In automatic mode nobody may put a handle into the switch's socket; in manual they must be able to. This sliding piece decides, and also bars the padlock slide in automatic.

Datum: socket axis; x right, y up, heights from the drive's back. The socket is 10 square. A post at x 64 to 72.6, y ±11.4, top at 77, carries the piece on two 2.9 mm screws at (68.3, ±6.5) and moves with it. A knob at (73.5, 1.5) drives both: its 6 mm pin, 13 from centre, swings from 45 to 135 degrees. Another part sweeps over at 79. Near the socket, guide ribs stand at y 12.2.

The padlock slide is 2 thick, at y -38.5 to -36.5, and has openings for a finger at x 79 to 85 in automatic. A 100 N tug on it pushes that finger forward; a rib 0.35 in front backs it from y -35.5 inward. 8,000 a year.

The pin's swing gives the stroke: 2 x 13 x sin 45° = 18.4 mm to the left. With only 2 mm of height, a flat blank does every job: C45, 1.5 thick, pierced, blanked and blackened.

Over the socket the plate is 24 wide, 0.2 inside the guide ribs. A 16 mm hole sits 18.4 to the right of the axis and moves over the socket in manual; it passes the 10 mm square, which is 14.1 across corners. In automatic its edge stays 10.4 away, so the socket is covered.

The pin rises 3.8 mm as it swings, so its slot is upright, 6.2 wide and 11.2 long, in an ear that reaches y 21.

A finger 6 wide runs down to y -39, right through the padlock slide. A tug first bends it 0.35 onto the rib: 40 N x 25.5 mm over 4.1 mm³ at its 11 mm wide root, about 250 MPa, which C45 takes. From there 100 N acts about 2 mm from the rib: 200 N mm over 2.25 mm³ is 89 MPa.

CAD program (FreeCAD, mm):

```python
"""Shutter. Covers the handle socket in automatic mode; its finger and the lock slide bar each other.

Drawn in automatic mode, from the socket's axis; z = 0 is the shutter's back, 77 in front of the drive's back.
"""

import math
import FreeCAD as App
import Part
from FreeCAD import Vector

PLAY = 0.2  # round moulded and stamped pieces
SIDES = (1, -1)
SMALL_CLEAR = 3.3
FORK_POST = (64, 72.6)
SHUTTER_THICK = 1.5
SHUTTER_FINGER = (79, 85)
SHUTTER_HALF = 12
SHUTTER_HOLE = 16
SHUTTER_EAR = (75, 90, 21)
SHUTTER_SCREWS = [(sum(FORK_POST) / 2, s * 6.5) for s in SIDES]
SELECTOR_ARM = 13
SELECTOR_PIN = 6
SELECTOR_TURN = 90
SHUTTER_TRAVEL = 2 * SELECTOR_ARM * math.sin(math.radians(SELECTOR_TURN / 2))
KNOB_X = 73.5
KNOB_Y = 1.5
LOCK_Y = -38.5


def polar(radius, angle, centre=(0, 0)):
    return (centre[0] + radius * math.cos(math.radians(angle)), centre[1] + radius * math.sin(math.radians(angle)))


KNOB_AT = (KNOB_X, KNOB_Y)
SELECTOR_PIN_AT = polar(SELECTOR_ARM, 90 - SELECTOR_TURN / 2, KNOB_AT)


def outline(corners, radius):
    """A polygon; a third number on a corner is its own radius."""
    points = [Vector(corner[0], corner[1], 0) for corner in corners]
    arcs = []
    for i, (x, y, *own) in enumerate(corners):
        size = own[0] if own else radius
        point = points[i]
        back = (points[i - 1] - point).normalize()
        ahead = (points[(i + 1) % len(points)] - point).normalize()
        inward = (back + ahead).normalize()
        half_angle = back.getAngle(ahead) / 2
        reach = size / math.tan(half_angle)
        middle = point + inward * (size / math.sin(half_angle) - size)
        arcs.append((point + back * reach, middle, point + ahead * reach))
    edges = []
    for i, (start, middle, end) in enumerate(arcs):
        edges.append(Part.LineSegment(arcs[i - 1][2], start).toShape())
        edges.append(Part.Arc(start, middle, end).toShape())
    return Part.Face(Part.Wire(edges))


def slot(x, y, length, width):
    """A slot along Y; the length is between the centres of its ends."""
    r, low, high = width / 2, y - length / 2, y + length / 2
    return Part.Face(Part.Wire([
        Part.LineSegment(Vector(x + r, low, 0), Vector(x + r, high, 0)).toShape(),
        Part.Arc(Vector(x + r, high, 0), Vector(x, high + r, 0), Vector(x - r, high, 0)).toShape(),
        Part.LineSegment(Vector(x - r, high, 0), Vector(x - r, low, 0)).toShape(),
        Part.Arc(Vector(x - r, low, 0), Vector(x, low - r, 0), Vector(x + r, low, 0)).toShape(),
    ]))


def posts(places, diameter, start, end):
    return [Part.makeCylinder(diameter / 2, end - start, Vector(x, y, start)) for x, y in places]


(low, high), (ear, end, top), half, tip = SHUTTER_FINGER, SHUTTER_EAR, SHUTTER_HALF, LOCK_Y - 0.5
finger = [(low, -half, 3), (low, tip), (high, tip), (high, tip + 5, 3), (end, -half, 3)]
up = Vector(0, 0, SHUTTER_THICK)

shutter = outline([(-half, -half), *finger, (end, top), (ear, top), (ear, half), (-half, half)], 1).extrude(up)
shutter = shutter.cut(posts([(SHUTTER_TRAVEL, 0)], SHUTTER_HOLE, 0, SHUTTER_THICK))
shutter = shutter.cut(posts(SHUTTER_SCREWS, SMALL_CLEAR, 0, SHUTTER_THICK))
shutter = shutter.cut(slot(SELECTOR_PIN_AT[0], SELECTOR_PIN_AT[1] + 2, 5, SELECTOR_PIN + PLAY).extrude(up))

result = shutter
Part.show(result)
```
